Please close the left rear opening of the electrics bay on our pallet wrapper, 150 a year. Measure x from the machine's middle, z from the flat deck, y rearward from the plane of the opening.

The mast stands in the middle. Its foot is 10 mm thick and reaches x = 105; above it the mast's side is at x = 50. Leads cross the opening at x = 68 to 78, z = 33 to 55. The rear wheel's inner face is at x = 279, but in this plane the wheel rises only 10 mm above the deck; over it the opening runs on to the side plate at x = 307. The hood's edge passes over at z = 105, and past x = 272 its corner curves forward, 24 mm by x = 305. The deck has M5 threads at x = 135 and 250, y = 16. A slot for a hand lever begins at y = 27, from x = 241 to 251.

The charger and motor controller inside need at least 25 cm² of vents, none wider than 6 mm. Its screws must be reached from behind. It carries no load but the odd knock.

A flat closure with one row of screws asks for little more than an angle: 2 mm S235, laser cut, folded twice and powder coated. The foot points to the rear, so both screws are reached from outside, and is 26 mm deep, which ends it 1 mm short of the lever's slot.

The upright is 100 mm high, 5 mm short of the hood's edge. Beside the wheel it ends at x = 272, 7 mm short. Ending there all the way up, it would leave a gap 35 mm wide and 95 mm high between the wheel, the side plate and the hood. So from z = 28 up a wing runs on to x = 305, 2 mm from the side plate, and a second fold just past x = 272 turns it 36° forward under the hood's corner. It passes 8 to 14 mm over the wheel. Toward the mast it is cut in three steps: 4 mm clear of the foot plate, out to x = 80 round the leads up to z = 62, and 2 mm clear of the mast's side above that.

Eleven upright slots, 5 x 56 mm, give 30 cm² of vent. At 14 mm pitch they leave 9 mm webs. They start 30 mm above the deck and stop 26 mm short of the wing's fold, well away from both folds, so bending doesn't pull them out of shape.

The part in build123d (millimetres):

```python
"""Left rear cover."""

import math
from build123d import *

CLEAR = {3: 3.4, 4: 4.5, 5: 5.5, 6: 6.6, 8: 9, 10: 11}
SIDE_TOP = 305
INNER_X = 272  # half width of the deck between the rear wheels
DECK_Z, DECK_T = 195, 10
DECK_TOP = DECK_Z + DECK_T
COVER_Y, COVER_T, COVER_SCREWS = 56, 2, ((135, 72), (250, 72))
INLET = (-222, 262)  # IEC 60320 C14 appliance inlet, in the right cover only
EARTH = (-165, 280)
MAST_X = 50
FOOT_X = 105
WING_L, WING_Z, WING_TURN = 38, 28, math.radians(36)  # this wing closes the gap over the wheel, under the hood's corner
UP = (0, 0, 1)
CUT = Mode.SUBTRACT


def outline(*corners):
    """A face through corners (u, v) or (u, v, radius)."""
    face = Face(Wire.make_polygon([c[:2] for c in corners]))
    for u, v, radius in (c for c in corners if len(c) > 2):
        face = face.fillet_2d(radius, [face.vertices().sort_by_distance((u, v, 0))[0]])
    return face if face.normal_at().Z > 0 else -face


def rod(d, start, way, length, mode=Mode.ADD):
    add(Solid.make_cylinder(d / 2, length, Plane(start, z_dir=way)), mode=mode)


def angle_section(a, b, t, r):
    """Folded sheet with its outer corner at the origin, and legs a along u and b along v; a negative leg points the other way."""
    u, v = math.copysign(t, a), math.copysign(t, b)
    return outline((0, 0, r + t), (a, 0), (a, v), (u, v, r), (u, b), (0, b))


side = 1

high = SIDE_TOP - DECK_TOP
fold, along, ahead = INNER_X + 1, math.cos(WING_TURN), math.sin(WING_TURN)  # the bend starts outside the edge below it, and needs no relief cut
wing = [(INNER_X - 10, 0), (fold, 0, COVER_T), (fold + WING_L * along, -WING_L * ahead), (fold + WING_L * along + COVER_T * ahead, COVER_T * along - WING_L * ahead),
        (fold + COVER_T * math.tan(WING_TURN / 2), COVER_T, 2 * COVER_T), (INNER_X - 10, COVER_T)]
with BuildPart() as part:
    extrude(Plane.YZ * angle_section(26, high, COVER_T, COVER_T), INNER_X, dir=(side, 0, 0))
    extrude(Pos(0, 0, WING_Z) * outline(*[(side * p[0], *p[1:]) for p in wing]), high - WING_Z, dir=UP)
    extrude(Plane.XZ * outline(*[(side * x, z) for x, z in ((-1, -1), (FOOT_X + 4, -1), (FOOT_X + 4, 14), (80, 14), (80, 62), (MAST_X + 2, 62), (MAST_X + 2, high), (-1, high))]), 30, both=True, mode=CUT)
    for x, y in COVER_SCREWS:
        rod(CLEAR[5], (side * x, y - COVER_Y, 0), UP, COVER_T, CUT)
    with BuildSketch(Plane.XZ):
        with Locations(*[(side * (104 + 14 * k), 58) for k in range(11 if side > 0 else 4)]):
            SlotOverall(56, 5, rotation=90)
        if side < 0:
            with Locations((INLET[0], INLET[1] - DECK_TOP)):
                RectangleRounded(28, 21, 2)
                with GridLocations(40, 0, 2, 1):
                    Circle(CLEAR[3] / 2)
            with Locations((EARTH[0], EARTH[1] - DECK_TOP)):
                Circle(CLEAR[4] / 2)
    extrude(amount=-COVER_T, mode=CUT)

result = part.part
```
